Under an aluminium deck in a survey vehicle hangs a sonar source that sounds at 1 to 16 kHz. A listening panel hangs from the same deck. A soft layer is wanted between source and deck, so that the two hard faces don't touch. Positions count from the source's centre.

- Source: flat top, 160 mm across, 7.5 kg. Two M6 threads, 15 mm deep, 50 mm to either side.
- Deck: 12.7 mm thick, with 6.6 mm screw holes and a 30 mm hole in the middle for the source's lead and plug.
- Two M6 x 25 screws come from above. At least 9 mm must engage.
- Hanging load at a 2 g snatch: 150 N.
- Permanently in sea water, to 6,000 m.
- Quantity: two a year.

Neoprene is soft and lasts in sea water, and a flat piece can be cut from sheet by water jet without a die. It must not be laser cut: neoprene contains chlorine, and the heat would give off hydrogen chloride, which is harmful to breathe and corrodes the machine.

The screws limit the thickness. From 25 mm, the deck takes 12.7, and 9 must engage in the source, which leaves 3.3 mm. So the sheet is 3 mm, with 9.3 mm of thread engaged.

The disc is 160 mm across, like the source, so that the whole top is bedded. It has a 30 mm hole for the lead and its plug, and two 6.6 mm holes for the screws. About 19,000 mm² of rubber remain, so the screws' clamping spreads thinly over it.

The two screws still join source and deck, so some sound will pass through them. How much reaches the listening panel has to be measured.

The model, in CadQuery:

```python
"""Source pad."""

import cadquery as cq

BOOT_HOLE = 30
SOURCE = dict(at=(65, -50), size=(160, 160, 84), screws=[(50, 0), (-50, 0)])
SOURCE_PAD = 3
CLEAR = {3: 3.4, 4: 4.5, 5: 5.5, 6: 6.6, 8: 9, 10: 11}


def make_source_pad():
    return (
        cq.Workplane("XY")
        .circle(SOURCE["size"][0] / 2)
        .circle(BOOT_HOLE / 2)
        .pushPoints(SOURCE["screws"])
        .circle(CLEAR[6] / 2)
        .extrude(-SOURCE_PAD)
    )


result = make_source_pad()
```
